- Takes the two screws of a bracket that carries a light hose rod, 5 mm thick and 138 long, outside a feeder's pan wall.
- Wall: 3 mm thick, rolled to an inner radius of 266 mm, with two 4.5 mm holes one above the other, 12.5 mm apart.
- This piece sits on the hollow inner face, centred on the pair of holes, and stays there when the bracket is off.
- Outside the wall come the bracket, 3 mm thick, a 0.8 mm washer and a 0.9 mm lock washer under each head. The screws are M4 x 12.
- Loose caps and fingers pass inside the wall, so no screw end may stand out there.
- The joint shakes at 88 Hz, and the bracket comes off now and then.
- Dry indoor use. 200 a year.

Bracket, washers and wall use up 7.7 mm of each screw and leave about 4.2 mm to enter the plate. I make it 5 mm thick: that gives M4 six turns of thread, and the screw's end stays inside. The 3 mm wall alone would give four.

A flat plate on a hollow wall touches only along its two long edges. At 12 mm wide the gap in the middle is 6²/(2 x 266) = 0.07 mm, so it is welded on without any shaping.

The length is 25 mm, which leaves 6.25 mm from each hole's centre to the end. It is sawn from 304 flat bar, then drilled and tapped in a jig. The threads are plugged before painting.

The part in CadQuery (millimetres):

```python
"""Nut plate."""

import cadquery as cq

BRACKET_ANGLE = 304.5
BRACKET_SCREWS = ((BRACKET_ANGLE, 352), (BRACKET_ANGLE, 339.5))
NUT_PLATE = (12, 25, 5)
BRACKET_PITCH = BRACKET_SCREWS[0][1] - BRACKET_SCREWS[1][1]
size = NUT_PLATE
pitch = BRACKET_PITCH
hole = 4

result = (
    cq.Workplane("XY")
    .box(*size, centered=(True, True, False))
    .faces(">Z")
    .workplane(origin=(0, 0, size[2]))
    .pushPoints([(0, -pitch / 2), (0, pitch / 2)])
    .hole(hole)
)
```
